- Eight of these join the two horizontal plates of a vehicle's steel frame; 960 are needed a year.
- The lower plate's top face and the upper plate's underside are 217 mm apart and parallel. Both plates are 5 mm mild steel.
- A 40 mm wide square member stands on the upper plate in line with each post, and the load path should run straight through.
- At four of the posts, the edge of a 4 mm upright panel meets the middle of one flat side.
- Load: the wheels carry the upper plate, so the lower one hangs from the posts with the battery, about 60 kg in all. With a factor of three for bumps that is 220 N a post, in tension. The four posts that meet a panel also pass up to 2 kN each into it from above.
- Dry indoor use.

Strength hardly matters here: even 2 kN over roughly 300 mm² of steel is below 7 MPa. What counts is a straight load path, flat sides and sound welds.

So the post is square steel tube, 40 x 40 mm, to match the member above it. Its flat sides take the edge of the upright panel without any fitting. The 2 mm wall can be MIG welded to 5 mm plate with ordinary care.

Each piece is sawn square to 217 mm and needs nothing else, no holes and no end plates. The length sets the gap between the two plates, so all eight should be cut against the same stop; a short one would pull the upper plate down when it is welded.

The model, in CadQuery:

```python
"""Post."""

import cadquery as cq

SHEET = 1.5
CLEARANCE = 25
SKIRT_TOP = 255
FLOOR_T = 5
MID_T = 5
FLOOR_Z = CLEARANCE + SHEET
FLOOR_TOP, MID_TOP = FLOOR_Z + FLOOR_T, SKIRT_TOP - SHEET
MID_Z = MID_TOP - MID_T
TUBE = 40
TUBE_WALL = 2
TUBE_R = 3


def tube(h, length, wall):
    """Steel tube along z, TUBE wide in x."""
    outer = cq.Workplane("XY").rect(TUBE, h).extrude(length).edges("|Z").fillet(TUBE_R)
    bore = (
        cq.Workplane("XY")
        .rect(TUBE - 2 * wall, h - 2 * wall)
        .extrude(length)
        .edges("|Z")
        .fillet(max(TUBE_R - wall, 0.01))
    )
    return outer.cut(bore)


POST = (TUBE, MID_Z - FLOOR_TOP, TUBE_WALL)

result = tube(*POST)
```
